The rear cover of an apple gripper joins its housing to a flange that stays on the robot arm. Heights are from the arm's face, in mm.

- Flange: 5 thick, four lobes of radius 10.2 centred at ±16.5, and a lug of radius 5.5 round a dowel 25 below centre.
- Two flange horns, 10 x 6.5, outer faces 19 above and below centre, 23.2 high, with M4 threads at heights 10 and 19.5, reached from outside.
- Four M6 heads, 10 across and 6 high, on the flange at 45° on a 50 circle.
- Housing tube, 84 outside, ends at 35.5. The cover must clamp it by pulling on four M3 posts at 33.5, 35.7 from centre.
- Wiring near the centre reaches down to 9; keep it apart from the horns and bolts.
- Round controller board, 78.4 across, at 33.9 to 35.5; its plugs reach down to 23 in three of the lobes.
- One 16 mm panel socket on a side.
- Carries a 1.1 kg hand and 0.3 kg fruit 350 out. Dew must drain.
- Yearly need: 10.

The clamp decides the inside. The tube sits in an 84.5 mm seat, and the pads for the four M3 screws stop 0.5 mm short of the posts. Tightening pulls on that gap, so the force goes through the tube.

The part is printed in PA12, standing on the arm's face, so that the seat comes out round. An 88 mm rim leaves 1.75 mm of wall round the tube.

Behind it the body shrinks to four lobes, 61 mm across, which follow the flange and house the M6 heads. Walls are 2.4 mm. Closed sleeves and cups, 1.2 mm thick, cover horns and bolt heads, so the wiring cannot touch them. Four countersunk holes from the sides meet the horns' threads.

The panel socket is sunk into a valley between two lobes, with a hexagonal pocket that holds its nut. Two 2.5 mm drains open from the lobes' floor. They empty the cover only when the hand points up: with the hand level, the lower drain lies 14 mm above the bottom of the rim's inside, and dew would gather there at the controller board's edge. So a third 2.5 mm drain runs straight down through the rim at height 33.2, 6 mm to the far side of the lowest screw, where it clears the pad and the tube's seat by about 1 mm each. The 0.3 mm of water that stays below its lip doesn't reach the board, whose edge is 0.8 mm from the rim.

CAD program (FreeCAD, mm):

```python
"""Mount. Lobed block and rear plate in one; it sits on the arm flange and houses the controller's plugs.

The arm's face is at X = -169.5 and heights run along +X from there; Z is up, and +Y is the far side.
"""

import math
import FreeCAD as App
import Part
from FreeCAD import Vector

PLAY = 0.25  # a side, where a printed face slides
SNUG = 0.15  # a side, where a printed face locates
LEAD_IN = 0.5
M3_CLEAR = 3.4
M4_CLEAR = 4.4
SUNK_HEADS = {3: (6.72, 2), 4: (8.96, 2.5)}  # ISO 10642: head and key
PLATE_D = 88
RIM_EDGE = 0.6
FRONT_FLOOR = 5
TUBE_D, TUBE_WALL, TUBE_L = 84, 2, 129
CLAMP_GAP = 0.5
DISH_FRONT, DISH_BACK, DISH_FLOOR, DISH_EDGE = -129, -140.7, 2.2, 3
MOUNT_BACK = -169
LOBE_AT, LOBE_R, VALLEY_R, MOUNT_EDGE = 16.5, 14.2, 8, 1.5
MOUNT_WALL, MOUNT_FLOOR, SLEEVE_T, DRAIN_D = 2.4, 1.6, 1.2, 2.5
RIM_DRAIN = (-136.3, 6)  # X and Y: between the dish's floor and the tube's seat, beside the lowest pad
SOCKET_X, SOCKET_SEAT, SOCKET_PANEL, SOCKET_BOSS = -153.2, 20.5, 2.5, 24  # GX16 socket, sunk in the far valley
FLANGE_PCD = 50
DOWEL_AT = (0, -FLANGE_PCD / 2)
FLANGE_FACE = MOUNT_BACK - 0.5
FLANGE_T = 5
FLANGE_INSET = 4
DOWEL_LUG_R, DOWEL_BLEND, DOWEL_NOTCH, CUP_D, CUP_H = 5.5, 4, 18, 11.5, 6.5
HORN_W, HORN_T, HORN_AT, HORN_H, HORN_EDGE = 10, 6.5, 19, 23.2, 1
HORN_SCREWS, HORN_SEAT = (10, 19.5), 23.2  # from the arm's face, and from the axis
POST_AT = 35.7
POST_D = 7.6
POST_FACE = -136
ALONG_X = Vector(1, 0, 0)
ALONG_Y = Vector(0, 1, 0)


def chained(shape):
    """The shape four times, a quarter turn apart about the X axis."""
    return [shape.rotated(Vector(0, 0, 0), ALONG_X, 90 * k) for k in range(4)]


def prism(outline, start, end):
    """The solid from X = start to end; each arc of its outline is a start, a point on the way, and the next start."""
    points = [Vector(start, y, z) for y, z in outline + outline[:1]]
    arcs = [Part.Arc(*points[i:i + 3]).toShape() for i in range(0, len(outline), 2)]
    return Part.Face(Part.Wire(arcs)).extrude(Vector(end - start, 0, 0))


def lobes(inset=0.0):
    """The mount's four-lobed outline."""
    valley = LOBE_AT + math.sqrt((LOBE_R + VALLEY_R) ** 2 - LOBE_AT ** 2)
    touch = (LOBE_R - inset) / (LOBE_R + VALLEY_R)
    along, across = LOBE_AT + (valley - LOBE_AT) * touch, LOBE_AT * (1 - touch)
    tip = LOBE_AT + (LOBE_R - inset) * math.sqrt(0.5)
    quarter = [(along, -across), (valley - VALLEY_R - inset, 0), (along, across), (tip, tip)]
    outline = []
    for _ in range(4):
        outline += quarter
        quarter = [(-z, y) for y, z in quarter]
    return outline


def flange_outline(play=0.0):
    """The mount's lobes set in, with a lug for the dowel blended into the lower valley."""
    lug, lobe = Vector(DOWEL_AT[0], DOWEL_AT[1], 0), Vector(LOBE_AT, -LOBE_AT, 0)
    apart, from_lug, from_lobe = (lobe - lug).Length, DOWEL_LUG_R + DOWEL_BLEND, LOBE_R - FLANGE_INSET + DOWEL_BLEND
    turn = math.acos((apart ** 2 + from_lug ** 2 - from_lobe ** 2) / (2 * apart * from_lug))
    heading = math.atan2(lobe.y - lug.y, lobe.x - lug.x) - turn
    blend = lug + Vector(math.cos(heading), math.sin(heading), 0) * from_lug
    to_lug, to_lobe = (lug - blend).normalize(), (lobe - blend).normalize()
    between = (to_lug + to_lobe).normalize()
    side = [blend + way * (DOWEL_BLEND - play) for way in (to_lug, between, to_lobe)]
    side = [(p.x, p.y) for p in side]
    outline = lobes(FLANGE_INSET - play)
    # the lug takes the place of the lower valley's arc
    outline[12:15] = [(-y, z) for y, z in reversed(side)] + [(0, lug.y - DOWEL_LUG_R - play)] + side
    return outline


def sunk_hole(clear, head, depth, at, way):
    """A hole from at along way, with a 90 degree countersink."""
    hole = Part.makeCylinder(clear / 2, depth, at, way)
    return hole.fuse(Part.makeCone(head / 2, clear / 2, (head - clear) / 2, at, way))


GX_THREAD = 16
GX_FLANGE = 19
GX_NUT = 18

floor = DISH_BACK + DISH_FLOOR
seat = FLANGE_FACE + FLANGE_T

sleeve_l = HORN_H - FLANGE_T + PLAY + SLEEVE_T
sleeve_w, sleeve_h = HORN_W + 2 * (SNUG + SLEEVE_T), 2 * (HORN_T + SNUG + SLEEVE_T)
sleeves = [
    Part.makeBox(sleeve_l, sleeve_w, sleeve_h, Vector(seat, -sleeve_w / 2, side * HORN_AT - sleeve_h / 2)).common(
        prism(lobes(MOUNT_WALL / 2), seat, seat + sleeve_l))
    for side in (1, -1)
]

socket_boss = prism(lobes(MOUNT_WALL / 2), MOUNT_BACK, DISH_BACK).common(
    Part.makeCylinder(SOCKET_BOSS / 2, LOBE_R, Vector(SOCKET_X, SOCKET_SEAT, 0), ALONG_Y))

mount = Part.makeCylinder(PLATE_D / 2, DISH_FRONT - DISH_BACK, Vector(DISH_BACK, 0, 0), ALONG_X)
mount = mount.makeFillet(DISH_EDGE, [e for e in mount.Edges if abs(e.CenterOfMass.x - DISH_BACK) < 0.01])
mount = mount.makeFillet(RIM_EDGE, [e for e in mount.Edges if abs(e.CenterOfMass.x - DISH_FRONT) < 0.01])
block = prism(lobes(), MOUNT_BACK, DISH_BACK)
block = block.makeFillet(MOUNT_EDGE, [e for e in block.Edges if abs(e.CenterOfMass.x - MOUNT_BACK) < 0.01])
mount = mount.fuse(block).removeSplitter()

# tube seat, and the controller's room
tube_end = -FRONT_FLOOR - TUBE_L
mount = mount.cut(Part.makeCylinder(TUBE_D / 2 + PLAY, DISH_FRONT - tube_end, Vector(tube_end, 0, 0), ALONG_X))
front_edges = [e for e in mount.Edges if abs(e.CenterOfMass.x - DISH_FRONT) < 0.01]
mount = mount.makeChamfer(LEAD_IN, [min(front_edges, key=lambda e: e.Length)])
mount = mount.cut(Part.makeCylinder(TUBE_D / 2 - TUBE_WALL, DISH_FRONT - floor, Vector(floor, 0, 0), ALONG_X))
mount = mount.cut(prism(lobes(MOUNT_WALL), seat + MOUNT_FLOOR, floor))

# the flange's pocket, shut sleeves for its horns, and shut cups over the heads of the arm's four M6
mount = mount.fuse(sleeves).removeSplitter()
cup_at = Vector(seat, FLANGE_PCD / 2 * math.sqrt(0.5), FLANGE_PCD / 2 * math.sqrt(0.5))
mount = mount.fuse(chained(Part.makeCylinder(CUP_D / 2 + SLEEVE_T, CUP_H + SLEEVE_T, cup_at, ALONG_X))).removeSplitter()
mount = mount.cut(prism(flange_outline(SNUG), FLANGE_FACE, seat))
mount = mount.cut(Part.makeBox(FLANGE_T, DOWEL_NOTCH, 2 * DOWEL_LUG_R,
                               Vector(FLANGE_FACE, DOWEL_AT[0] - DOWEL_NOTCH / 2, DOWEL_AT[1] - DOWEL_LUG_R)))
mount = mount.cut(chained(Part.makeCylinder(CUP_D / 2, CUP_H, cup_at, ALONG_X)))
horn_w, horn_t = HORN_W + 2 * SNUG, HORN_T + 2 * SNUG
for side in (1, -1):
    horn = Part.makeBox(HORN_H - FLANGE_T + PLAY, horn_w, horn_t,
                        Vector(seat, -horn_w / 2, side * (HORN_AT - HORN_T / 2) - horn_t / 2))
    horn = horn.makeFillet(HORN_EDGE + SNUG, [e for e in horn.Edges if e.BoundBox.XLength > 1 and e.BoundBox.YLength < 0.01 and e.BoundBox.ZLength < 0.01])
    mount = mount.cut(horn)
    for height in HORN_SCREWS:
        at = Vector(FLANGE_FACE + height, 0, side * HORN_SEAT)
        mount = mount.cut(sunk_hole(M4_CLEAR, SUNK_HEADS[4][0], HORN_SEAT - HORN_AT, at, Vector(0, 0, -side)))
        mount = mount.cut(Part.makeCylinder(SUNK_HEADS[4][0] / 2, VALLEY_R, at, Vector(0, 0, side)))

# drains at the floor of the two far lobes
for side in (-1, 1):
    way = Vector(0, 1, side).normalize()
    at = Vector(seat + MOUNT_FLOOR + DRAIN_D / 2 + SNUG, LOBE_AT, side * LOBE_AT) + way * (LOBE_R + LEAD_IN)
    mount = mount.cut(Part.makeCylinder(DRAIN_D / 2, MOUNT_WALL + 2 * LEAD_IN, at, way * -1))

# and one at the bottom of the rim, for the level hand
mount = mount.cut(Part.makeCylinder(DRAIN_D / 2, (PLATE_D - TUBE_D) / 2 + TUBE_WALL + 2 * LEAD_IN,
                                    Vector(RIM_DRAIN[0], RIM_DRAIN[1], -PLATE_D / 2), Vector(0, 0, 1)))

# the socket's seat, a pocket that holds its nut, and room for the plug's ring
mount = mount.fuse(socket_boss).removeSplitter()
mount = mount.cut(Part.makeCylinder(GX_THREAD / 2 + SNUG, LOBE_R, Vector(SOCKET_X, SOCKET_SEAT, 0), ALONG_Y))
nut_r = (GX_NUT / 2 + PLAY) / math.cos(math.radians(30))
corners = [
    Vector(SOCKET_X + nut_r * math.sin(math.radians(60 * k)), SOCKET_SEAT + SOCKET_PANEL, nut_r * math.cos(math.radians(60 * k)))
    for k in range(6)
]
mount = mount.cut(Part.Face(Part.makePolygon(corners + corners[:1])).extrude(Vector(0, LOBE_R, 0)))
mount = mount.cut(Part.makeCylinder(GX_FLANGE / 2 + LEAD_IN, LOBE_R,
                                    Vector(SOCKET_X, SOCKET_SEAT + SOCKET_PANEL + 2, 0), ALONG_Y))

# four pads, tied to the rim, take the screws into the frame's posts
pad_r, pad_end = POST_D / 2, POST_AT + 3
pad = Part.Face(Part.Wire([
    Part.Arc(Vector(floor, pad_r, pad_end), Vector(floor, 0, pad_end + pad_r), Vector(floor, -pad_r, pad_end)).toShape(),
    Part.LineSegment(Vector(floor, -pad_r, pad_end), Vector(floor, -pad_r, POST_AT)).toShape(),
    Part.Arc(Vector(floor, -pad_r, POST_AT), Vector(floor, 0, POST_AT - pad_r), Vector(floor, pad_r, POST_AT)).toShape(),
    Part.LineSegment(Vector(floor, pad_r, POST_AT), Vector(floor, pad_r, pad_end)).toShape(),
])).extrude(Vector(POST_FACE - CLAMP_GAP - floor, 0, 0))
mount = mount.fuse(chained(pad)).removeSplitter()
mount = mount.cut(chained(sunk_hole(M3_CLEAR, SUNK_HEADS[3][0], POST_FACE - DISH_BACK, Vector(DISH_BACK, 0, POST_AT), ALONG_X)))

result = mount.removeSplitter()
Part.show(result)
```
